This strut locks a hand clamp. It stands loose on the end of an adjusting screw and pushes the moving handle's pivot past centre.

Datum: the centre about which its foot turns, z toward the handle pivot, x toward the moving handle; mm.

- Handle pivot: a 5.85 pin at (0, 70), between ears 6.3 apart.
- Foot: bears on the screw's flat end, 8.5 across, and sideways in a round barrel of 6.2 inside radius. The strut leaves the barrel through a slot 6.3 wide, and must not lift out of it.
- It leans 27° to 51° from the screw's axis, over all settings.
- Locked stop: a lever's edge on the +x side, 8 to 11 out, at z = 22 to 30.
- Open stop: the moving handle's wall, 18.4 beyond the pivot, 11° toward −x.
- Load: 3.1 kN along the strut, up to 2.7 kN of it on the screw. Never pulls.
- Oiled, but gritty. 30,000 a year.

Everything this strut touches lies in one plane, so a flat blank can carry all the contacts. I use 6 mm C45, which runs with 0.3 mm of play in the slot and between the ears.

The foot has a 6 mm radius. Its heel is straight across, for a full line on the screw: √(2,700 × 115,000 / (π × 6 × 6)) ≈ 1,660 MPa. That calls for hardening, here to 44 HRC. The toe is coined round to fit the barrel.

The same die raises a nib 1.5 mm high on each face. Over the nibs the link measures 9 mm, so it cannot lift out through the 6.3 mm slot.

A lobe on one edge meets the locked stop. Past the eye, a round finger of 5.8 mm diameter meets the handle's wall when open. The eye is reamed to 6 mm, which leaves 0.15 mm on the pin. The link is blackened and oiled.

CAD program (OpenSCAD, mm):

```openscad
// Toggle link.

$fn = 96;

PLATE = 6;
PIVOT_A = [22.2, 169.2];  // carrier in the fixed handle
JAW_OPEN = 13.8;
HANDLE_OPEN = 22;
CARRIER_B = [34.9, -8.3];  // the moving handle's pivot, from A
HANDLE_C = [-14.7, -34.1];  // the link's pivot, from B
SEAT = [0, 70.2];  // centre of the link's foot, which turns between the screw's end and the handle's back
FOOT_R = 6;
LOCKED_LEAN = 31;  // the link leans in the fixed handle, and swings on its foot
SWING = 20;
NIB_AT = [0.6, 2.5];  // swaged up on both faces, they keep the foot under the curled walls
NIB_D = 4.4;
NIB_H = 1.5;
FINGER_R = 2.9;  // its round end lands in the middle of the moving handle's back
FINGER_LENGTH = 18.4;
FINGER_LEAN = -11;
LOBE = [[3, 15.5, 5], [11.2, 22, 3], [8, 30, 3], [3, 33, 3]];
LINK_EYE = [[6.5, 68, 10], [6.5, 77.5, 6], [-6.5, 77.5, 6]];
LINK = [[-4.8, 0], [4.5, 0], each LOBE, each LINK_EYE, [-6.5, 32, 10], [-7.8, 26, 10]];
RIVET_HOLE = 6;
eps = 0.01;

// Where a point lies if its piece stands at origin and leans toward +x by angle.
function turned(point, angle, origin = [0, 0]) =
    let (c = cos(angle), s = sin(angle))
    origin + [point.x * c + point.y * s, -point.x * s + point.y * c];

PIVOT_B = turned(CARRIER_B, JAW_OPEN, PIVOT_A);
PIVOT_C = turned(HANDLE_C, -HANDLE_OPEN, PIVOT_B);
LINK_LENGTH = norm(PIVOT_C - SEAT);

function unit(v) = v / norm(v);
function xy(corner) = [corner[0], corner[1]];

// The arc of radius r that rounds the corner at, between its neighbours.
function corner_arc(before, at, after, r) =
    let (
        back = unit(before - at),
        on = unit(after - at),
        turn = atan2(cross(-back, on), -back * on),
        start = at + back * r * tan(abs(turn) / 2),
        centre = at + unit(back + on) * r / cos(turn / 2),
        steps = ceil(abs(turn) * $fn / 360)
    )
    [for (i = [0:steps]) turned(start - centre, -turn * i / steps, centre)];

// An outline through corners, each with its radius; those without one are sharp.
function rounded(corners) =
    let (n = len(corners))
    [
        for (i = [0:n - 1])
            let (corner = corners[i], at = xy(corner))
            each len(corner) < 3
                ? [at]
                : corner_arc(xy(corners[(i + n - 1) % n]), at, xy(corners[(i + 1) % n]), corner[2])
    ];

// Straight across its heel, which bears on the screw's end; coined round across its toe, which bears in the handle's back.
module link_foot() {
    c = FOOT_R * cos(SWING);
    s = FOOT_R * sin(SWING);
    steps = 44;
    rotate([0, -LOCKED_LEAN, 0])
        intersection() {
            rotate_extrude()
                polygon([
                    [0, FOOT_R],
                    for (i = [1:steps])
                        let (a = 90 - (90 + SWING) * i / steps)
                        FOOT_R * [cos(a), sin(a)],
                    [c - s, -s - c],
                    [0, -s - c]
                ]);
            rotate([90, 0, 0])
                cylinder(h = PLATE, r = FOOT_R - 0.02, center = true);
        }
}

module finger() {
    translate([0, 0, LINK_LENGTH])
        rotate([0, FINGER_LEAN, 0])
            rotate_extrude()
                polygon(rounded([
                    [0, 0],
                    [FINGER_R, 0],
                    [FINGER_R, FINGER_LENGTH, FINGER_R - 0.05],
                    [0, FINGER_LENGTH]
                ]));
}

module coined_link() {
    rotate([90, 0, 0])
        linear_extrude(PLATE, center = true)
            polygon(rounded(LINK));
    link_foot();
    finger();

    nib_top = NIB_D / 2 - NIB_H * tan(25);
    for (way = [-1, 1])
        translate([NIB_AT.x, 0, NIB_AT.y])
            rotate([-way * 90, 0, 0])
                translate([0, 0, PLATE / 2 - eps])
                    cylinder(h = NIB_H + eps, r1 = NIB_D / 2 + eps * tan(25), r2 = nib_top);
}

module rivet_hole() {
    translate([0, 0, LINK_LENGTH])
        rotate([90, 0, 0])
            cylinder(h = 2 * PLATE, d = RIVET_HOLE, center = true);
}

difference() {
    coined_link();
    rivet_hole();
}
```
